Users turn this knob to choose a menu item and push it to confirm. It sits in a console deck, whose top surface is the datum.

The encoder's shaft is 6 mm across, knurled and split over its last 7 mm, and ends 0.5 mm above the deck. It moves down 0.5 mm when pushed. The deck's opening is 37 mm across at the top and wider below. From 7 mm in front of the shaft's middle the deck curves down to the console's nose, so the opening's front edge lies 2 mm lower, and 20 mm from the shaft's middle. Under it, a round dam, 18 mm inside and 21 mm outside, reaches up to 7.5 mm below the deck, and nothing may touch it.

The knob should stand barely above the deck, so that it isn't knocked, and yet turn with one fingertip. It must pull off for service without a tool, and will be wiped with disinfectant. 5,000 a year.

With so little height to grip, the knob has to be wide and turned from its top. It is 36 mm across, which leaves 0.5 mm round it in the opening, and its top stands 2.5 mm above the deck. At the front, where the deck curves down, the gap grows to 2 mm and the top stands 4.5 mm above the opening's edge. An off-centre dimple, about 10 mm wide and 0.7 mm deep, takes a fingertip.

It is moulded in ABS as a hollow cap with a 1.8 mm skirt and a 2 mm top, so that it cools evenly. The skirt reaches 6 mm below the deck. Pushed down 0.5 mm, it still clears the dam by 1 mm.

A 9.6 mm hub grips the shaft. Its bore is 5.92 mm, so the knurl bites in, while the split shaft closes a little and lets the knob be pulled off. Beside and behind the knob only 2.5 mm of rim stands above the deck, and the upper 1.5 mm of it is rounded, which leaves 1 mm to grip. So pulling it off is to be tested by hand. The hub takes in 6.5 mm of shaft and grips 6 mm of it, all within the split part. A 45 degree lead-in guides the shaft into the bore. The shaft keeps the hub stretched, and some disinfectants crack ABS under stress, so knobs pressed onto their shafts are to be tested with the disinfectants in use before the material is settled.

The part in CadQuery (millimetres):

```python
"""Knob. z = 0 at the end of the encoder's shaft."""

from math import radians, tan
import cadquery as cq

KNOB_D = 36
KNOB_SKIRT = 6.5

bore_r = 5.92 / 2  # the knurl of a split 6 mm encoder shaft bites into it
lead_r = 7 / 2
boss_r = 9.6 / 2

knob = (
    cq.Workplane("XZ")
    .polyline(
        [
            (0, 0),
            (bore_r, 0),
            (bore_r, lead_r - bore_r - KNOB_SKIRT),
            (lead_r, -KNOB_SKIRT),
            (boss_r, -KNOB_SKIRT),
            (boss_r + KNOB_SKIRT * tan(radians(0.6)), 0),
            (KNOB_D / 2 - 2, 0),
            (KNOB_D / 2 - 1.8, -KNOB_SKIRT),
            (KNOB_D / 2, -KNOB_SKIRT),
            (KNOB_D / 2 - 0.2, 2),
            (0, 2),
        ]
    )
    .close()
    .revolve(360, (0, 0, 0), (0, 1, 0))
    .edges(">Z")
    .fillet(1.5)
)

# dimple for a fingertip
dimple = cq.Workplane("XY").sphere(20, direct=(0, 1, 0)).translate((10, 0, 21.3))

result = knob.cut(dimple)
```
